This is the fixed half of a hand-operated fold in a drone's arm, for one hand of arm, 20,000 a year. From the arm's axis and the butting face, with y toward the fold pin and z up, a 40 mm tube with a 35 mm bore full of cables ends 5 mm behind the face; an upright 8 mm pin at y = 35 spans 50 mm and carries the moving half's eye, 27 mm wide; 5 mm latch pins parallel to the arm stand at (10, 36) and (-41.5, 2) in forks 6.8 mm wide, centred 3 mm behind the face; and a clamping shoe bears from 205 to 271 degrees (from y toward z) on a flank leaning 10 degrees, 12 mm behind the face at 28 mm radius. The rotor lifts with 450 N at 381 mm from the face, the latch's link thrusts with 3.6 kN, and pesticide mist wets everything.

A rotor's 450 N at 381 mm bends this joint with 171 N m, and the latch adds concentrated loads on thin lugs. That calls for a forging in 6061-T6, with the working faces machined and the whole anodised. The stock is 1 mm on the butting face, 0.5 to 1 mm on the eyes, where the draft thins it, and up to 1.3 mm on the wedge's flank, where it runs out at the lead-in.

The tube's socket is 40.3 mm in bore, which leaves 0.15 mm a side for adhesive, and gives 67 mm of seat. Two pilot holes take screws that peg the bond. A 35 mm way through the floor matches the tube's bore, with its edge broken for the cables.

Two eyes, 18 mm across and about 11.5 mm thick, straddle the moving half. The latch lugs are 6 mm thick to run in their forks, so the link's thrust bears on the lever's pin hole with 3,600 / (5 x 6) = 120 MPa. Because the thrust runs across them, they spread to feet 20 and 23 mm wide. The wedge ends in a 30 degree lead-in, so the shoe finds it.

The model, in CadQuery:

```python
"""Inner hinge."""

import math
import cadquery as cq

DIE_DRAFT = 2
FORGE_DRAFT = 3
sin, cos, tan = (lambda a, f=f: f(math.radians(a)) for f in (math.sin, math.cos, math.tan))


def polar(r, angle, centre=(0, 0)):
    return centre[0] + r * cos(angle), centre[1] + r * sin(angle)


def bearing(a, b):
    return math.degrees(math.atan2(b[1] - a[1], b[0] - a[0]))


TUBE_D, TUBE_WALL, GLUE = 40, 2.5, 0.3
TUBE_BORE = TUBE_D - 2 * TUBE_WALL
SOCKET_FLOOR = 5
SLEEVE_D, FLANGE_D, FLANGE_FLAT, LEDGE = 49, 66, 25, (9, 26)
INNER_FLANGE = 12
INNER_SLEEVE = 72
SPINDLE_Y, SPINDLE_D, SPINDLE_GRIP, KNUCKLE_D, KNUCKLE_GAP = 35, 8, 50, 18, 27
SLEEVE_SCREW = -34
SLEEVE_SEAT = 23.5
PEG_PILOT = 2.7
FORGE_STOCK = 1
LEVER_PIN = (10, 36)
CLAMP_PIN = (-41.5, 2)
PIN_D = 5
LUG_T = 6
LUG_ROOT, LUG_BLEND = (4.5, 24.5), 5  # the inside corner of the lever's lug, and its radius
LEVER_LUG, CLAMP_LUG = ((LEVER_PIN[0] + 1, LEVER_PIN[1]), 13, (LUG_ROOT[0], 21), (24.5, 21)), (CLAMP_PIN, 14, (-18, -5), (-15, 18))  # eye, its diameter, and the corners of its foot
WEDGE_ARC = (205, 271)
WEDGE_ANGLE = 10
WEDGE_GAUGE = 28
WEDGE_LEAD = (3, 30)
WEDGE_MID = sum(WEDGE_ARC) / 2


def turned(profile):
    """Revolves points (radius, height) about the x axis, with the height along x."""
    return cq.Workplane("XY").polyline([(h, r) for r, h in profile]).close().revolve(360, (0, 0, 0), (1, 0, 0))


def knuckles():
    """Forged eyes round the spindle, with their webs on one side of the butting face; both ends carry draft as stock."""
    r = KNUCKLE_D / 2
    y0, y1 = 19, SPINDLE_Y + r + 2
    z0, z1 = KNUCKLE_GAP / 2 - FORGE_STOCK, SPINDLE_GRIP / 2 + FORGE_STOCK
    places = [((y0 + y1) / 2, s * (z0 + z1) / 2) for s in (1, -1)]
    front, rear = (
        cq.Workplane("YZ").pushPoints(places).rect(y1 - y0, z1 - z0).extrude(way * (r + 1), taper=FORGE_DRAFT)
        for way in (1, -1)
    )
    eye = (
        cq.Workplane("XY")
        .moveTo(-r, SPINDLE_Y)
        .lineTo(-r, 15)
        .lineTo(0, 15)
        .lineTo(0, SPINDLE_Y - r)
        .threePointArc(polar(r, 45, (0, SPINDLE_Y)), (-r, SPINDLE_Y))
        .close()
        .extrude(SPINDLE_GRIP / 2 + 5, both=True)
    )
    return front.union(rear).intersect(eye)


def flange(thick, top):
    """As forged: a collar that is full on the spindle's side, and the wedge with its lead-in where the lift pulls the joint open."""
    r, (length, angle), back = FLANGE_D / 2, WEDGE_LEAD, thick + 1.5 * FORGE_STOCK
    ledge = (
        cq.Workplane("YZ")
        .center((LEDGE[0] + FLANGE_FLAT) / 2, (top - FLANGE_FLAT) / 2)
        .rect(FLANGE_FLAT - LEDGE[0], top + FLANGE_FLAT)
        .extrude(-back, taper=DIE_DRAFT)
    )
    collar = cq.Workplane("YZ").circle(r).extrude(-back, taper=DIE_DRAFT).intersect(ledge)
    collar = collar.union(cq.Workplane("YZ").circle((SLEEVE_D + 0.6) / 2).extrude(-back, taper=DIE_DRAFT))
    a0, a1 = WEDGE_ARC
    sector = (
        cq.Sketch()
        .segment(polar(20, a0), polar(r, a0))
        .arc(polar(r, a0), polar(r, WEDGE_MID), polar(r, a1))
        .segment(polar(r, a1), polar(20, a1))
        .segment(polar(20, a1), polar(20, a0))
        .assemble()
        .vertices()
        .fillet(2)
    )
    wedge = cq.Workplane("YZ").placeSketch(sector).extrude(-back, taper=DIE_DRAFT)
    rim = thick - (r - length - WEDGE_GAUGE) * tan(WEDGE_ANGLE) - length * tan(angle)
    lead = turned([(r + 1, tan(angle) - rim), (r + 1, -(back + 1)), (r - (back + 1 - rim) / tan(angle), -(back + 1))])
    return collar.union(wedge).cut(lead)


def latch_lug(eye, d, *foot):
    """An eye on two tangents that spread to a wide foot, as the link's thrust runs across it."""
    a0, a1 = (bearing(eye, at) + s * math.degrees(math.acos(d / 2 / math.dist(eye, at))) for at, s in zip(foot, (-1, 1)))
    return (
        cq.Workplane("YZ")
        .moveTo(*foot[1])
        .lineTo(*polar(d / 2, a1, eye))
        .threePointArc(polar(d / 2, (a0 + a1) / 2 + 180, eye), polar(d / 2, a0, eye))
        .lineTo(*foot[0])
        .close()
        .extrude(-LUG_T, taper=FORGE_DRAFT)
    )


def inner_hinge_forging():
    y, z = LUG_ROOT
    hollow = cq.Solid.makeCone(
        LUG_BLEND, LUG_BLEND + LUG_T * tan(FORGE_DRAFT), LUG_T,
        cq.Vector(0, y - LUG_BLEND, z + LUG_BLEND), cq.Vector(-1, 0, 0),
    )
    blend = (
        cq.Workplane("XY")
        .box(LUG_T, LUG_BLEND, LUG_BLEND + 2, centered=False)
        .translate((-LUG_T, y + 1 - LUG_BLEND, z - 2))
        .cut(cq.Workplane(obj=hollow))
    )
    sleeve = turned([(0, -INNER_SLEEVE), (22, -INNER_SLEEVE), (23, 1 - INNER_SLEEVE), (SLEEVE_D / 2 - 0.3, -INNER_FLANGE), (0, -INNER_FLANGE)])
    return (
        flange(INNER_FLANGE, LEDGE[1])
        .union(latch_lug(*LEVER_LUG).union(blend))
        .union(latch_lug(*CLAMP_LUG))
        .union(sleeve)
        .union(knuckles())
    )


WEDGE_PASS = (33, 16, 35)  # radius, width and half angle of the milled flank
WEDGE_CENTRE = (-WEDGE_GAUGE / cos(WEDGE_ANGLE), 0)


def wedge_cutter():
    """The milling pass over the flank of the clamp's seat; the plane's x runs down the slope."""
    out = cq.Vector(0, *polar(1, WEDGE_MID))
    x = cq.Vector(1, 0, 0)
    plane = cq.Plane(
        origin=out * WEDGE_GAUGE - x * INNER_FLANGE,
        xDir=out * cos(WEDGE_ANGLE) + x * sin(WEDGE_ANGLE),
        normal=out * sin(WEDGE_ANGLE) - x * cos(WEDGE_ANGLE),
    )
    middle, width, half = WEDGE_PASS
    r0, r1 = middle - width / 2, middle + width / 2
    ends = {s: polar(width / 2, s * (half + 90), polar(middle, s * half, WEDGE_CENTRE)) for s in (1, -1)}
    return (
        cq.Workplane(plane)
        .moveTo(*polar(r1, -half, WEDGE_CENTRE))
        .threePointArc(polar(r1, 0, WEDGE_CENTRE), polar(r1, half, WEDGE_CENTRE))
        .threePointArc(ends[1], polar(r0, half, WEDGE_CENTRE))
        .threePointArc(polar(r0, 0, WEDGE_CENTRE), polar(r0, -half, WEDGE_CENTRE))
        .threePointArc(ends[-1], polar(r1, -half, WEDGE_CENTRE))
        .close()
        .extrude(6)
    )


def socket():
    """The tube's seat with a lead-in, and the cable way with its edge broken."""
    r = TUBE_D / 2 + GLUE / 2
    return turned([
        (0, 1), (TUBE_BORE / 2 + 2, 1), (TUBE_BORE / 2, -1), (TUBE_BORE / 2, -SOCKET_FLOOR), (r, -SOCKET_FLOOR),
        (r, 0.5 - INNER_SLEEVE), (r + 0.5, -INNER_SLEEVE), (0, -INNER_SLEEVE),
    ])


def make_inner_hinge():
    body = inner_hinge_forging().cut(wedge_cutter()).cut(socket())
    # two pilots for the screws that peg the bonded tube
    for s in (1, -1):
        body = body.cut(cq.Workplane("XY", origin=(SLEEVE_SCREW, 0, s * SLEEVE_SEAT)).circle(7 / 2).extrude(s * 3))
    body = body.cut(cq.Workplane("XY", origin=(SLEEVE_SCREW, 0, 0)).circle(PEG_PILOT / 2).extrude(SLEEVE_SEAT + 1, both=True))
    # the gap between the knuckles, and their outer ends
    body = body.cut(cq.Workplane("XY").box(40, 25, KNUCKLE_GAP + 0.1).translate((0, FLANGE_FLAT + 25 / 2, 0)))
    for s in (1, -1):
        body = body.cut(cq.Workplane("XY", origin=(0, SPINDLE_Y, s * SPINDLE_GRIP / 2)).circle(10).extrude(s * 10))
    # the spindle's bore and the latch pins' bores
    body = body.cut(cq.Workplane("XY", origin=(0, SPINDLE_Y, 0)).circle(SPINDLE_D / 2).extrude(SPINDLE_GRIP / 2 + 1, both=True))
    return body.cut(cq.Workplane("YZ", origin=(1, 0, 0)).pushPoints([LEVER_PIN, CLAMP_PIN]).circle(PIN_D / 2).extrude(-(LUG_T + 2)))


result = make_inner_hinge()
```
